Each sliding leaf of the minibus's door needs two level tracks on its inner side, one low and one high. A roller on a swinging arm runs in each and keeps the leaf from swaying.

Datum: the leaf's closing edge, y = 0. The leaf frame is of welded aluminium tube. Its two uprights cover y 22 to 82 and y 652 to 712, and their inner faces are level. The roller is 19.6 mm across and 10 mm high, on an upright axle that comes from below. Its centre travels between y 34 and y 634. The leaf's height may vary by a few millimetres against it.

The roller pushes in or out with up to 300 N. Behind the uprights 30 mm is free, because the open leaf passes the wheel arch's flare. Forty tracks a year; dust and damp.

The roller must be held both ways yet free to rise and fall. That calls for a U, open at the bottom. Aluminium 6063-T6 welds to the leaf's uprights.

The section is 28 x 26 x 4. That is no usual stock channel, and 28 m a year hardly pay for a die, so it is milled from 30 x 30 bar, which also keeps the slot true to width. Its slot is 20 mm wide, so the roller has 0.4 mm of play. It is 22 mm deep, which leaves room over a 10 mm roller. At 28 mm it stays inside the 30 mm behind the uprights.

The length is 700 mm, from y 12 to y 712. It ends flush with the outer upright and passes the inner one by 10 mm. The roller's edge comes to y 24 with the door open, so 12 mm of track remains.

Between the uprights 570 mm spans freely. With 300 N in the middle, 42,750 N mm / 2,350 mm³ = 18 MPa, and the channel bends by 0.5 mm. The roller's middle runs 8.5 mm above the slot's mouth, 26 mm below the section's shear centre, so the channel twists as well: 7,800 N mm x 570 mm / (4 x 26,000 MPa x 1,540 mm⁴) = 0.028 rad, or 0.7 mm at the roller. In all the track gives by 1.2 mm.

The model, in CadQuery:

```python
"""Guide channel. It lies along Z, from one end at z = 0 to the other at 700; Y is up, so the slot opens toward -Y, and X runs through the leaf's thickness."""

import cadquery as cq

DOORWAY = 720                                     # half of its width
LEAF_DEEP = 40
STILE = (LEAF_DEEP, 60, 4)
STILE_Y = (52, DOORWAY - 38)
CHANNEL = (28, 26, 4)


w, h, wall = CHANNEL
channel = (
    cq.Workplane("XY")
    .polyline([(-w / 2, -h / 2), (wall - w / 2, -h / 2), (wall - w / 2, h / 2 - wall), (w / 2 - wall, h / 2 - wall),
               (w / 2 - wall, -h / 2), (w / 2, -h / 2), (w / 2, h / 2), (-w / 2, h / 2)])
    .close()
    .extrude(STILE_Y[1] - STILE_Y[0] + STILE[1] + 10)
)

result = channel
```
